A welding robot stands on a floor-mounted pedestal with four upright legs. Design the member that joins two neighbouring legs across the front, and again across the rear.

The legs are 50 mm square and their inner faces are 340 mm apart. The member sits between them at two heights: with its middle 185 mm above the floor, and directly under the top plate, whose underside is at 526 mm. It must not stand out past the legs' front and rear faces.

When the robot's waist and shoulder drives both pull at their peak, the pedestal racks, and each end of the member takes up to 170 N m in the upright plane. The robot's accuracy depends on a stiff pedestal. Indoors, with fume and dust. We need 96 a year.

The load is bending in the upright plane, so the depth should stand upright. I take mild steel hollow section, 80 × 40 × 3 mm, with the 80 vertical. Its section modulus is about 13 cm³, so 170 N m gives 13 MPa.

Strength alone would allow less: a 40 × 40 × 3 tube would see about 36 MPa. But it would be 5.6 times less stiff, and stiffness is what the robot needs.

The 40 mm width, centred on the 50 mm legs, leaves the rail 5 mm back from their faces on each side, so the weld doesn't stand out. Both ends are sawn square to 340 mm. There are no holes and no machining; the rail is welded in and painted with the pedestal. The same piece serves at both heights.

The model, in FreeCAD:

```python
"""Pedestal front rail. Its length runs along z from one end at z = 0; y is up in the pedestal, and x runs between front and rear."""

import FreeCAD as App
import Part
from FreeCAD import Vector

TUBE, TUBE_WALL = (80, 40), 3
PEDESTAL = (440, 480)
PEDESTAL_LEG = 50


def rounded_bar(w, h, r, length):
    """A bar along z, centred on the z axis, with its four long edges rounded."""
    bar = Part.makeBox(w, h, length, Vector(-w / 2, -h / 2, 0))
    long_edges = [e for e in bar.Edges if abs(e.CenterOfMass.z - length / 2) < 1e-6]
    return bar.makeFillet(r, long_edges)


length = PEDESTAL[0] - 2 * PEDESTAL_LEG
w = TUBE[1]
h = TUBE[0]

outside = rounded_bar(w, h, 2 * TUBE_WALL, length)
inside = rounded_bar(w - 2 * TUBE_WALL, h - 2 * TUBE_WALL, TUBE_WALL, length)
tube = outside.cut(inside)

result = tube
Part.show(result)
```
